The body of a sliding fibre drawer carries all the splicing gear between two slides 404 mm apart. Depths are from the drawer's front, heights from its underside. M4 slide screws go in from inside, 11.5 up, at depths 44, 140 and 204. Channel-shaped end walls of 1 mm sheet close it at depths 0 and 220; they lap over its top at 34.5 and under its floor, and their inner bends end 2 mm in. The floor takes pressed M3 studs at depth 178 (10.5 either side of 100 and 165 from centre), M4 posts at 180 and depth 112, and M3 nuts at 55 and 165 (depth 9), 26 (107.5) and 120 (101). Locating pegs of 2.6 enter at 133 (101). Cables pull with 100 N, and the open drawer may be hit sideways with 250 N. Yearly need: 3,000.

With the ends closed by separate walls, the body can be one folded section: floor, two sides and two inward rims of 10 mm. Its ends stay open, so the brake's punch can be drawn out from under the rims; an end wall folded from the same sheet would trap it. The rims stiffen the top edges of the sides.

The material is 1 mm steel. The section runs from depth 2 to 218, just clear of the end walls' inner bends, so the walls sit flat on floor and rims for spot welding.

All holes are turret-punched in the flat: 3 mm for studs and pegs, 4.2 for the clinch nuts, and 4.5 for posts and slide screws. Pressed-in threads replace tapping, for which 1 mm is too thin. It is powder-coated after welding, with threads and post seats masked.

The part in CadQuery (millimetres):

```python
"""Drawer."""

import cadquery as cq

SIDES = (-1, 1)
PAN_T, PAN_R = 1, 1  # drawer and its end walls
M4_CLEAR = 4.5
STUD_HOLE = 3
CLINCH_D = 4.2
SLIDE_Z = 15.5
RUNNER_Y = 30
RUNNER_HOLES = (14, 110, 174)
RUNNER_SCREW_Y = [RUNNER_Y + y for y in RUNNER_HOLES]
DRAWER_W, DRAWER_D, DRAWER_H, DRAWER_Z = 404, 220, 34.5, 4
SIDE_RIM = 10
ENTRY_X = (-165, -100, 100, 165)  # grommets and clamps
SHELF_SCREWS = [(x, 9) for x in (-165, -55, 55, 165)]
CLAMP_Y = 178
STUD_PITCH = 21
STUDS = [(x + s * STUD_PITCH / 2, CLAMP_Y) for x in ENTRY_X for s in SIDES]
POSTS = [(s * 180, 112) for s in SIDES]
RING_X = 105
RING_Y = 101
RING_SCREW_X = 15
PEG_X = 28
RING_SCREWS = [(s * (RING_X + RING_SCREW_X), RING_Y) for s in SIDES]
RING_PEGS = [(s * (RING_X + PEG_X), RING_Y) for s in SIDES]
TRAY_Y = 107.5
TRAY_SCREW_X = 26
TRAY_SCREWS = [(s * TRAY_SCREW_X, TRAY_Y) for s in SIDES]


def block(width, height, z):
    """Block as deep as the bent sheet, standing on height z."""
    return cq.Workplane("XY", origin=(0, DRAWER_D / 2, z)).box(
        width, DRAWER_D - 2 * bend, height, centered=(True, True, False)
    )


bend = PAN_T + PAN_R
inside = block(DRAWER_W - 2 * PAN_T, DRAWER_H - 2 * PAN_T, PAN_T).edges("|Y").fillet(PAN_R)
opening = block(DRAWER_W - 2 * SIDE_RIM, DRAWER_H, DRAWER_H / 2)
drawer = block(DRAWER_W, DRAWER_H, 0).edges("|Y").fillet(bend).cut(inside).cut(opening)

for shank, places in (
    (STUD_HOLE, STUDS + RING_PEGS),
    (M4_CLEAR, POSTS),
    (CLINCH_D, SHELF_SCREWS + RING_SCREWS + TRAY_SCREWS),
):
    drawer = drawer.cut(cq.Workplane("XY").pushPoints(places).circle(shank / 2).extrude(PAN_T))

runner_screws = (
    cq.Workplane("YZ")
    .pushPoints([(y, SLIDE_Z - DRAWER_Z) for y in RUNNER_SCREW_Y])
    .circle(M4_CLEAR / 2)
    .extrude(DRAWER_W, both=True)
)
drawer = drawer.cut(runner_screws)

result = drawer
```
